The thrust of a small boat's propeller ends in a ball bearing, which would leave its seat if nothing held it.

Datum: the shaft's axis, and the front face of the aluminium tower that houses the bearing.
- Bearing 625: outer ring 16 across, flush with the front face. Thrust pushes it forward with 20 N.
- In front of it turn a 5 mm shaft and a clip, 9 across.
- The part goes on from above after the shaft is in place.
- Tower: 21 wide, its top 17 above the axis, with a 1.5 chamfer on the front top edge. Two M3 threads, 6.5 deep, lie in the top, 6 either side of the axis and 6.5 behind the face.
- A grease fitting starts 13.4 behind the face.
- It should also close most of the end of a coupling cover, 47 wide inside, that stops 3 in front of the tower.
- 120 a year.

Because the shaft is already there, a closed ring is no use: the part has to be a fork that drops over it. I bend it from 1.52 mm 5052-H32 sheet to an inside radius of 1.5 mm, about the sheet's own thickness, which it takes without cracking. The tower's 1.5 mm chamfer wouldn't clear a 2 mm radius: its edges would stand 2 − √(2² − 0.5²) = 0.06 mm into the bend, so foot and fork couldn't both lie flat. At 1.5 mm the bend ends where the chamfer does, and a chamfer cut 0.1 mm small would foul it by only 1.5 − √(1.5² − 0.1²) = 0.003 mm.

The slot is 13 mm wide and ends in a round on the shaft's axis. It passes the 9 mm clip with 2 mm to spare on each side, and still laps the 16 mm ring by 1.5 mm. The tines reach 7 mm below the axis, so they hold the ring on both sides.

The thrust bends upright and foot: 20 × 17 = 340 N·mm, on the 25 mm of width left beside the screw holes, gives 35 MPa, and about 0.1 mm of movement. The ring alone would need less than the full width of 32 mm, but that also closes most of the cover's end.

The foot is 12 mm long, short of the grease fitting, with two 3.4 mm holes. Their play lets the fork be pushed home before the screws are tightened.

CAD program (build123d, mm):

```python
"""Bearing keeper. Its fork is pushed against the bearing's outer ring, then screwed down on the tower; it also closes most of the coupling cover's after end.
Drawn upside down, fork up: z = 0 is the foot's outer face, and the shaft's axis lies at z = 18.52. y runs aft; the tower's front face is at y = -187."""

from build123d import *

MOUNT_END = -155
TOWER_L = 32
TOWER_TOP = 17
TOWER = MOUNT_END - TOWER_L
KEEPER_W, KEEPER_L, KEEPER_SLOT, KEEPER_REACH = 32, 12, 13, 7
KEEPER_HOLES = [(x, TOWER + 6.5) for x in (-6, 6)]
TRAY_T = 1.52
TRAY_BEND_R = 1.5  # inside; no larger than the chamfer on the tower's front top edge
CLEAR = {3: 3.4, 4: 4.5}

front, axis = TOWER - TRAY_T, TOWER_TOP + TRAY_T
with BuildPart() as p:
    with BuildSketch(Plane.YZ) as section:
        with Locations((front, 0)):
            Rectangle(TRAY_T + KEEPER_L, axis + KEEPER_REACH, align=Align.MIN)
        fillet(section.vertices().group_by(Axis.Y)[0].sort_by(Axis.X)[0], TRAY_BEND_R + TRAY_T)
        with Locations((TOWER, TRAY_T)):
            RectangleRounded(2 * TOWER_L, 2 * axis, TRAY_BEND_R, align=Align.MIN, mode=Mode.SUBTRACT)
    extrude(amount=KEEPER_W / 2, both=True)
    with BuildSketch(Plane.XZ.offset(-TOWER)):
        SlotCenterPoint((0, axis + KEEPER_REACH), (0, axis), KEEPER_SLOT)
    extrude(amount=TRAY_T, mode=Mode.SUBTRACT)
    with Locations(*((x, z, TRAY_T) for x, z in KEEPER_HOLES)):
        Hole(CLEAR[3] / 2)

result = p.part
```
